On the side wall of a steel mast, this part holds an M18 × 1 proximity switch that ends the lift's travel. The switch is 90 mm long and weighs 90 g; its axis runs level and parallel to the wall, 28 mm out from it, and its sensing face must stand 35 mm in front of the part, adjustable so that a passing steel flag clears it by 4 mm, and be locked by a nut 24 mm across flats. Apart from knocks and vibration there is no load, the hall is dusty, and 120 are needed a year.

A flat plate standing out from the wall is enough: 46 × 40 × 8 mm, laser-cut from S235 so that it can be welded to the mast and painted with it.

The hole is tapped M18 × 1. The switch screws in until its gap is right, and one lock nut holds it, so no slot or second nut is needed. Eight millimetres of plate give eight turns of thread.

The hole sits 28 mm from the welded edge, 5 mm off the plate's middle. The nut's corners, 27.7 mm across, then stay 14 mm from the mast, which leaves room for a thin spanner and the weld. Outside the hole 9 mm of steel remain, and 11 mm above and below.

CAD program (CadQuery, mm):

```python
"""Switch lug, drawn flat about the plate's middle: x runs out from the mast's wall, which the edge at x = -23 meets, and z along the switch's axis, with the sensing end on the side of z = 0."""

import cadquery as cq

MAST_SIDE = 400
LIMIT_D = 18
LIMIT_X = 228
LIMIT_LUG = (46, 40, 8)

result = (
    cq.Workplane("XY")
    .box(*LIMIT_LUG, centered=(True, True, False))
    .faces(">Z")
    .workplane(origin=(0, 0, 0))
    .pushPoints([(LIMIT_X - MAST_SIDE / 2 - LIMIT_LUG[0] / 2, 0)])
    .hole(LIMIT_D)
)
```
